A wall at the front of each foam engine pod on a twin-motor survey plane carries the motor. The datum is the motor's axis, with x sideways and z up, in mm.

Needs:
- Motor mount: a cross with four M3 screws on a radius of 22, at 45° to the vertical, fitted from the front when foam already closes off the upper half of the rear.
- Loads: about 20 N of thrust forward and 0.6 N m of peak torque.
- Two upright plates, 3 thick, tie the wall to the foam. They lie from x = 21 to 24 on each side, with tabs from z = -7 to 9.
- Cowl: slips over the wall, 68.8 inside. Two 2.2 thread-forming screws hold it from behind, at x = ±12.5, z = -25.5.
- Three motor leads, 3.5 thick, and the speed controller's cooling air pass through toward the bottom.

Make 2,000 a year.

The wall must hold screws, take glue and let air through. A laser-cut disc of 4 mm plywood does all three. Its diameter is 67.8 mm, 0.5 mm clear of the cowl all round.

The upper half of the rear can't be reached once the wall is in place, so the four motor screws run into blind nuts, in 4.4 mm holes. At a radius of 22 mm, the peak torque puts only 0.6 / 0.022 / 4 = 7 N on each.

Nothing in the middle carries load, so I open it with a 32 mm hole. A 17 mm wide window joins it and runs down to z = -30, which gives the leads a straight way back and sends air under the controller. It stops 2.5 mm short of the cowl screws' 2.9 mm holes.

The slots for the upright plates have 0.1 mm of play on each side, so the tabs locate the wall and the glue fills the gap.

The part in build123d (millimetres):

```python
"""Firewall. The origin is on the motor's axis at the wall's rear face; x is sideways, y up (the brief's z) and z forward."""

from build123d import *

SIDES = (1, -1)  # left, right
PLY = 3
PLAY = 0.1  # on each side of a glued seat
BLIND_NUT_HOLE = 4.4
MOTOR_Z = 213
CHEEK_X = 21
CHEEK_TAB = (206, 222)
COWL_R = 36
COWL_WALL = 1.6
COWL_SCREWS = [(s * 12.5, -25.5) for s in SIDES]
FIREWALL_T = 4
CROSS_R = 22
CUT = Mode.SUBTRACT


def outline(corners):
    """A sketch through corners (x, y) or (x, y, radius)."""
    with BuildSketch() as sketch:
        add(Face(Wire.make_polygon([c[:2] for c in corners])))
        for x, y, *radius in corners:
            if radius:
                fillet(sketch.vertices().sort_by_distance((x, y, 0))[0], radius[0])
    return sketch.sketch


def window(x0, x1, y0, y1, r=0):
    return outline([(x, y, r) if r else (x, y) for x, y in ((x0, y0), (x1, y0), (x1, y1), (x0, y1))])


def slot(x0, x1, y0, y1):
    return window(min(x0, x1) - PLAY, max(x0, x1) + PLAY, y0 - PLAY, y1 + PLAY)


with BuildPart() as plate:
    with BuildSketch():
        Circle(COWL_R - COWL_WALL - 0.5)
        Circle(16, mode=CUT)
        add(window(-8.5, 8.5, -30, 0, 3), mode=CUT)  # for the phase leads, and air to the controller
        with PolarLocations(CROSS_R, 4, 45):
            Circle(BLIND_NUT_HOLE / 2, mode=CUT)
        with Locations(*COWL_SCREWS):
            Circle(1.45, mode=CUT)
        add([slot(s * CHEEK_X, s * (CHEEK_X + PLY), *[z - MOTOR_Z for z in CHEEK_TAB]) for s in SIDES], mode=CUT)
    extrude(amount=FIREWALL_T)

result = plate.part
```
